Nitrogen at up to 84 bar, with a little oil, must stay inside a gas strut for years while a polished 7.96 mm rod slides through the seal in a 16 mm bore. The datum is the inner face of the rod's bearing: against it lies a steel backing washer, 15.8 mm outside, 8.2 mm inside and 1 mm thick, to which the seal is to be fixed, and a loose retaining washer limits the room at 5.5 mm. The strut is charged from outside, past the rod, so the seal must let gas in that way and then shut; it works from -30 to +80 °C, and 200,000 are made a year.

Pressure can do the sealing if the section is a U that opens toward the gas: it spreads both lips onto rod and bore. Charging gas comes from the other side, lifts the rod's lip, and lets it close again behind.

The material is NBR of 85 Shore A, which stands the oil and is stiff enough for 84 bar with the steel washer behind it. It is moulded straight onto that washer, so the two go in as one piece.

The heel is 1.5 mm thick. The lips are moulded to 7.1 mm inside and 16.9 mm outside, so they press by 0.43 mm on the rod and 0.45 mm on the bore before any gas arrives. With its washer the seal is 5 mm long, which leaves 0.5 mm free, and the rod's lip ends 0.5 mm sooner. Each lip ends in a 1 mm flat. The mould parts there, clear of the edges that seal.

The part in CadQuery (millimetres):

```python
"""Rod seal. U section, open toward the gas, moulded onto the backing washer."""

import cadquery as cq

TUBE_D = 18
WALL = 1
BORE = TUBE_D - 2 * WALL
ROD_D = 8
SEAL_L, SEAL_HEEL, SEAL_SETBACK = 5, 2.5, 0.5  # the rod's lip is set back from the retainer
SEAL_GRIP, SEAL_NOSE, SEAL_LIP, SEAL_ROOT = 0.45, 0.7, 1, 1.6  # lips as moulded, oversize
BACKING_D, BACKING_HOLE, BACKING_T = BORE - 0.2, ROD_D + 0.2, 1  # backs the heel close up to bore and rod

inner, outer, short = ROD_D / 2, BORE / 2, SEAL_L - SEAL_SETBACK
heel = [(BACKING_D / 2, -SEAL_HEEL), (BACKING_D / 2, -BACKING_T), (BACKING_HOLE / 2, -BACKING_T), (BACKING_HOLE / 2, -SEAL_HEEL)]
rod_lip = [(inner - SEAL_GRIP, SEAL_NOSE - short), (inner, -short), (inner + SEAL_LIP, -short), (inner + SEAL_ROOT, -SEAL_HEEL)]
bore_lip = [(outer - SEAL_ROOT, -SEAL_HEEL), (outer - SEAL_LIP, -SEAL_L), (outer, -SEAL_L), (outer + SEAL_GRIP, SEAL_NOSE - SEAL_L)]

seal = (
    cq.Workplane("XZ")
    .polyline(heel + rod_lip + bore_lip)
    .close()
    .revolve(360, (0, 0, 0), (0, 1, 0))
)

result = seal
```
